Two brackets join a 4 kg touch screen to the 40 mm square tube behind it; this is the one on the left as a guest faces the screen, for a robot built 100 times a year with two screens, so 200 in all. Take the centre of the screen's screw pattern as origin: x away from the tube's middle, y up along the screen, z away from its back. Two M4 screws enter the screen at (50, ±50). The tube's side face lies at x = 20, and the screen leans back 12 degrees against it. Two M5 bolts cross the tube at y = 15.1, z = 18.6 and at y = −2.9, z = 39.8. Beside the tube, at y = 60, the robot's chest comes within 36 mm of the screen's back. A finger pressing with 30 N, 200 mm off centre, puts about 75 N on this bracket. The screen must be adjustable sideways by a few millimetres.

An angle does the job: one leg flat on the screen, the other flat on the tube. I laser-cut it from 2.5 mm mild steel and bend it once.

The foot is 120 mm long, to reach both screws. The 75 N acts 27.5 mm from the upright leg, so the bend sees 75 × 27.5 / (120 × 2.5² / 6) = 16.5 MPa. That is low, and it keeps the screen from feeling springy under a finger.

The lean needs no second bend. The two bolt holes are simply placed askew in the upright leg, and with two bolts the angle can't slip. The leg stands 46 mm high, just past the farther bolt, and its corners are cut away from 16 mm upward: left square, the upper one would run 10 mm into the robot's chest. The screen's holes are slots with 3 mm of travel along x, which gives the sideways adjustment.

The model, in build123d:

```python
"""Right screen bracket, named as the screen faces: it is on the guest's left."""

from build123d import *

CLEAR = {3: 3.4, 4: 4.5, 5: 5.5, 6: 6.6}  # clearance holes by screw size
SIDES = (1, -1)
SCREEN_Y, SCREEN_Z, SCREEN_LEAN = -288, 870, 12
SCREEN = Pos(0, SCREEN_Y, SCREEN_Z) * Rot(90 - SCREEN_LEAN, 0, 0)
BACK_HUMP = ((292, 198, 163), (264, 162, 157), 70)
VESA, VESA_Y = 100, 155  # VESA 100


def drill(planes, d, depth=8):
    """Holes square to each plane, reaching depth to either side of it."""
    with Locations(*[p.location for p in planes]):
        Cylinder(d / 2, 2 * depth, mode=Mode.SUBTRACT)


SET = 3  # slots give this much adjustment
TUBE = 40
CHEST_Z = 1007
CHEST_BOLTS = [(-166, CHEST_Z + 11), (-149, CHEST_Z - 11)]
BRACKET_T, BRACKET_H, BRACKET_FOOT, BRACKET_CHEEK = 2.5, 120, 62, 46


def slots(spots, d, z0, z1):
    """Slots along x, for what is set at assembly."""
    with BuildSketch(Plane.XY.offset(z0)) as outline:
        with Locations(*spots):
            SlotCenterToCenter(SET, d)
    extrude(outline.sketch, amount=z1 - z0, mode=Mode.SUBTRACT)


def folded(path, width, t):
    """Sheet bent along a middle line in XZ, with an inside radius of one thickness."""
    with BuildPart() as sheet:
        with BuildSketch(Plane.XZ):
            with BuildLine():
                FilletPolyline(*path, radius=1.5 * t)
            trace(line_width=t)
        extrude(amount=width / 2, both=True)
    return sheet.part


def bracket_place(side):
    """On the screen's back: z away from it, x away from the chest tube."""
    return SCREEN * Pos(0, VESA_Y, -BACK_HUMP[2]) * Rot(0, 180, 0) * Rot(0, 0, 180 * (side > 0))


BRACKET_PATH = [(TUBE / 2 + BRACKET_T / 2, BRACKET_CHEEK), (TUBE / 2 + BRACKET_T / 2, BRACKET_T / 2), (BRACKET_FOOT, BRACKET_T / 2)]
side = -1

with BuildPart() as bracket:
    add(folded(BRACKET_PATH, BRACKET_H, BRACKET_T))
    with BuildSketch(Plane.YZ):
        for s in SIDES:
            Polygon((s * BRACKET_H / 2, 16), (s * BRACKET_H / 2, BRACKET_CHEEK), (s * 26, BRACKET_CHEEK), align=None)
    extrude(amount=BRACKET_FOOT, dir=(1, 0, 0), mode=Mode.SUBTRACT)
    slots([(VESA / 2, s * VESA / 2) for s in SIDES], CLEAR[4], 0, BRACKET_T)
    bolts = [(bracket_place(side).inverse() * Pos(side * TUBE / 2, y, z)).position for y, z in CHEST_BOLTS]
    drill([Plane(point, z_dir=(1, 0, 0)) for point in bolts], CLEAR[5], 4)

result = bracket.part
```
